The fastest compound gear in a small servo runs at about 3,000 rpm, greased, on a fixed 1.5 mm pin, and stands on a 3.4 mm boss at its underside, the datum here. A nine-tooth brass motor pinion (module 0.3, 25 degrees, shift 0.35), 8.9 mm away and spanning −0.2 to 1.1, drives it at 5.56:1; it drives a 51-tooth wheel of the same module, 9.2 mm away between 1.15 and 2.65, at 5.1:1. The next gear on the pin rests on it at 2.9, and it has to drop in past a fixed post that comes within 7.85 mm of its axis. It passes 15 mN m at stall.

Height is scarce, so this gear is a thin disc with a short pinion. The wheel has 50 teeth and a 0.9 mm face. The motor's 2 N at that radius loads the teeth only lightly, and the disc ends 0.25 mm under the next wheel. Its tip radius of 7.76 mm just passes the post.

The pinion has ten teeth and carries about 10 N, roughly 45 MPa on a single tooth at stall. It runs up to 2.9, where its end carries the next gear.

I mould it in PA6, which runs quietly against brass, with both rings and the bore in one mould half. Three pin gates fill the disc evenly and keep it round. They lie in wells only 0.3 mm deep, to leave 0.6 mm of disc, on a 3 mm radius, outside the boss that the gear stands on.

The model, in FreeCAD:

```python
"""First gear."""

import FreeCAD as App
import Part
from FreeCAD import Vector
from math import acos, cos, pi, radians, sin, tan

ROOT_R = 0.25
LEAD_IN = 0.3
STAGE_1 = (0.3, 9, 50, 0.35, -0.18, 0.04)
STAGE_2 = (0.3, 10, 51, 0.35, -0.18, 0.04)
PRESSURE_ANGLE = 25
PINION_TOOTH = (0.9, 1.2)
WHEEL_TOOTH = (1.05, 1.1)
PIN_D = 1.5
RUN_PLAY = 0.03
GEAR_GAP = 0.25
GEAR_BORE = PIN_D + RUN_PLAY
FIRST_FACE = 0.9
SECOND_FACE = 1.5
FIRST_Z = 20.6
SECOND_Z = FIRST_Z + FIRST_FACE + GEAR_GAP
THIRD_Z = SECOND_Z + SECOND_FACE + GEAR_GAP
FIRST_H = THIRD_Z - FIRST_Z
GATES, GATE_START, WELL_D, WELL_DRAFT = 3, 60, 2.0, 15
FIRST_GATE_RING = 3.0
FIRST_WELL_DEPTH = 0.3


def lead_in(x, y, z, d, way, size=LEAD_IN):
    """Chamfers the mouth of a hole that runs from z upward (way 1) or downward (way -1)."""
    return Part.makeCone(d / 2 + size, d / 2 - size, 2 * size, Vector(x, y, z), Vector(0, 0, way))


def spline(points):
    curve = Part.BSplineCurve()
    curve.interpolate(points)
    return curve.toShape()


def toothed(z, module, teeth, shift, backlash, tooth, phase):
    """Involute teeth with full-round roots, thinned by half the pair's backlash; phase is the first tooth's angle, in pitches."""
    addendum, dedendum = tooth
    pressure, pitch_r, step = radians(PRESSURE_ANGLE), module * teeth / 2, 2 * pi / teeth
    base_r, tip_r, root_r = pitch_r * cos(pressure), pitch_r + module * (shift + addendum), pitch_r + module * (shift - dedendum)
    foot_r = max(base_r, root_r + 0.35 * module)
    radii = [foot_r + (tip_r - foot_r) * (k / 4) ** 1.5 for k in range(5)]
    half = (pi / 2 + 2 * shift * tan(pressure) - backlash / 2 / module) / teeth + tan(pressure) - pressure
    flank = [(r, half - tan(acos(base_r / r)) + acos(base_r / r)) for r in radii]
    edges = []
    for k in range(teeth):
        middle = (k + phase) * step
        rising = [polar(r, middle - angle, z) for r, angle in flank]
        falling = [polar(r, middle + angle, z) for r, angle in reversed(flank)]
        edges += [
            spline(rising),
            Part.Arc(rising[-1], polar(tip_r, middle, z), falling[0]).toShape(),
            spline(falling),
            Part.Arc(falling[-1], polar(root_r, middle + step / 2, z), polar(foot_r, middle + step - flank[0][1], z)).toShape(),
        ]
    return Part.Face(Part.Wire(edges))


def polar(r, angle, z=0.0):
    return Vector(r * cos(angle), r * sin(angle), z)


def pinion_outline(stage, z=0.0, tooth=PINION_TOOTH, phase=0.0):
    module, teeth, _, shift, _, backlash = stage
    return toothed(z, module, teeth, shift, backlash, tooth, phase)


def wheel_outline(stage, z=0.0):
    module, _, teeth, _, shift, backlash = stage
    return toothed(z, module, teeth, shift, backlash, WHEEL_TOOTH, 0 if teeth % 2 else 0.5)


def gate_wells(ring, depth):
    """Sinks the pin gates into a wheel's underside."""
    wells = []
    for k in range(GATES):
        centre = polar(ring, radians(GATE_START + k * 360 / GATES))
        well = Part.makeCone(WELL_D / 2, WELL_D / 2 - depth * tan(radians(WELL_DRAFT)), depth, centre)
        floor_edges = [e for e in well.Edges if e.BoundBox.ZMin > depth - 0.01]
        wells.append(well.makeFillet(ROOT_R, floor_edges))
    return wells


def gear_bore(bottom, top):
    """It drops over its pin, so its lead-in is below."""
    return [
        Part.makeCylinder(GEAR_BORE / 2, top - bottom, Vector(0, 0, bottom)),
        lead_in(0, 0, bottom, GEAR_BORE, 1, 0.15),
    ]


wheel = wheel_outline(STAGE_1).extrude(Vector(0, 0, FIRST_FACE))
pinion = pinion_outline(STAGE_2, FIRST_FACE, phase=0.5).extrude(Vector(0, 0, FIRST_H - FIRST_FACE))
gear = wheel.fuse(pinion).removeSplitter()
for tool in gear_bore(0, FIRST_H) + gate_wells(FIRST_GATE_RING, FIRST_WELL_DEPTH):
    gear = gear.cut(tool)

result = gear
Part.show(result)
```
